- Carries a spinning lidar on top of a hollow box section that stands on a car's mast, and closes that box.
- Box section: 180 x 160 outside, 4 wall, cut square. Datum: its middle.
- Four M6 tie rods come up inside the box on a 162 x 142 rectangle and pull the plate down.
- Lidar: 117 across, 1.5 kg, four M5 threads 10 deep in its base, on an 89 circle at 45 degrees to the box's sides. Its cable leaves from the side.
- Nothing may rise into the lidar's window, which starts 25 above its base.
- Shocks of 3 g; rain. The lidar is changed now and then.
- 20 a year.

The plate is lid and sensor mount in one. I laser-cut it from 4 mm 5052; at 20 a year nothing justifies tooling.

It measures 184 x 164 mm, so it laps the box by 2 mm all round and covers the sawn edge even if the box sits a little off. It has no opening in the middle: the lidar's cable runs outside, and rain stays out of the box.

The lidar is screwed on from below before the plate goes onto the box. An M5 x 12 screw through 4 mm leaves 8 mm in the 10 mm threads. To change the lidar, the four tie-rod nuts come off and the plate lifts away with it.

The nuts sit in the corners, 108 mm from the middle, well clear of the lidar's 58.5 mm radius and below its window. At 3 g the lidar weighs only 45 N, so the thickness is ample.

The model, in CadQuery:

```python
"""Lidar plate."""

import cadquery as cq

CLEAR = {3: 3.4, 4: 4.5, 5: 5.5, 6: 6.6, 8: 9, 10: 11, 12: 13}  # ISO 273 clearance holes
TOWER_BOX = (180, 160, 150)
TOWER_LID = 4
TOWER_TIES = (162, 142)
LIDAR_SCREWS = 89


def make_lidar_plate():
    wide, deep, _ = TOWER_BOX
    return (
        cq.Workplane("XY")
        .box(wide + 4, deep + 4, TOWER_LID, centered=(True, True, False))
        .edges("|Z")
        .fillet(5)
        .faces(">Z")
        .workplane(origin=(0, 0, TOWER_LID))
        .rarray(*TOWER_TIES, 2, 2)
        .hole(CLEAR[6])
        .faces(">Z")
        .workplane(origin=(0, 0, TOWER_LID))
        .polarArray(LIDAR_SCREWS / 2, 45, 360, 4)
        .hole(CLEAR[5])
    )


result = make_lidar_plate()
```
